Inside a 6 mm, 3 V motor, each supply lead has to be connected to its brush. This part does that and also carries the brush. There are two per motor, on opposite sides of the axis, so we need 1,000,000 a year.

The datum is the front face of the nylon end cap.

- Cap: a slot opens at that face, 1.3 mm wide, 0.15 mm thick and 0.7 mm deep. Its inner side is 1.85 mm from the motor's axis. The middle 0.8 mm of its outer side is open for the lead. The part must stay in the slot by itself.
- Brush: a phosphor bronze leaf 0.05 mm thick. Its foot, 1.3 mm wide and 0.4 mm high, lies on the side toward the axis, 0.1 to 0.5 mm ahead of the datum.
- Lead: AWG34 strands, along the side away from the axis.
- Rotor: at this radius it turns from 1.0 mm ahead of the datum.

Current is 0.23 A, or 0.86 A for half a second in a jam. The air is damp, and RoHS applies.

Brush and lead come from opposite sides, so a flat post is enough: the brush is laser welded to its inner face and the lead soldered along the outer one. The post is symmetrical, and one part serves both poles.

At a million a year it is blanked in one stroke from 0.15 mm C260 brass, which takes solder and meets RoHS without an exemption. It is silver plated after welding. In a jam the section carries 0.86 / (0.15 × 1.3) = 4.4 A/mm², which is harmless for half a second.

The post is 1.45 mm long. Of this, 0.7 mm fills the slot and 0.75 mm stands ahead of the cap, enough for the brush's foot and still 0.25 mm from the rotor. The lead is soldered to this front portion before the post goes in, because the heat would melt the nylon.

Barbs 0.04 mm high on both edges bite 0.25 mm inside the slot. Behind them the post tapers to 1.2 mm, to find its way in.

The part in FreeCAD (millimetres):

```python
"""Terminal. Flat post, barbed for the cap's slot: the brush is welded to its inner face, the lead soldered along the outer.

The z axis is the motor's axis and runs into the slot; z = 0 is the post's front end, 0.75 mm ahead of the cap's front face.
"""

import FreeCAD as App
import Part
from FreeCAD import Vector

LEAD_IN = 0.05
TERMINAL_T, TERMINAL_W, TERMINAL_L = 0.15, 1.3, 1.45
TERMINAL_R = 1.85
BARB_H, BARB_AT = 0.04, 1.0


def terminal_outline():
    side = TERMINAL_W / 2
    flank = [(side, 0), (side, BARB_AT), (side + BARB_H, BARB_AT), (side - LEAD_IN, TERMINAL_L)]
    return [*flank, *[(-u, v) for u, v in flank[::-1]]]


points = [Vector(TERMINAL_R, u, v) for u, v in terminal_outline()]
profile = Part.Face(Part.makePolygon(points + points[:1]))
terminal = profile.extrude(Vector(TERMINAL_T, 0, 0))

result = terminal
Part.show(result)
```
